In a tile cutter's carriage, two of the ball bearings that run on the rail stand off from the casting. Each needs a distance piece on its screw.

- Bearing: 4 x 16 x 5 mm, sealed. Its inner ring is 8.4 mm across; everything outside that turns or is seal.
- Casting: a machined seat, 13 mm in diameter, 8 mm from the bearing's side face.
- An M4 screw passes through the bearing and this piece into the casting, and clamps with about 2 kN.
- Load across the axle: about 60 N.
- Slurry and grit get in.
- Two per tool: 20,000 a year.

The clamping force has to pass from the inner ring to the casting without touching the seal or the outer ring. So the piece has a nose 8 mm across, just inside the 8.4 mm ring. Behind the nose it widens to 10 mm, which spreads the force on the soft casting and still fits the 13 mm seat.

Length is 8 mm, as the gap asks, and the bore is 4.1 mm, close on the M4 screw so that the piece stays centred.

The nose's flat face, 7.4 mm across inside its bevel, has about 30 mm². At 2 kN that is 67 MPa, easy for C10C steel. I cold-head it from wire, pierce it and plate it with zinc: the stepped outside is formed by the blows, and there is no swarf to clean off before it goes next to a bearing.

The model, in CadQuery:

```python
"""Spacer. Its nose, at z = 0, bears on the inner ring only."""

import cadquery as cq

EDGE = 0.3
SPACER_L, SPACER_D, SPACER_NOSE, SPACER_BORE = 8, 10, 8, 4.1
SPACER_SECTION = [(SPACER_BORE / 2, 0), (SPACER_NOSE / 2 - EDGE, 0), (SPACER_NOSE / 2, EDGE), (SPACER_NOSE / 2, SPACER_L / 4), (SPACER_D / 2, SPACER_L / 2),
                  (SPACER_D / 2, SPACER_L - EDGE), (SPACER_D / 2 - EDGE, SPACER_L), (SPACER_BORE / 2, SPACER_L)]

result = (
    cq.Workplane("XZ")
    .polyline(SPACER_SECTION)
    .close()
    .revolve(360, (0, 0, 0), (0, 1, 0))
)
```
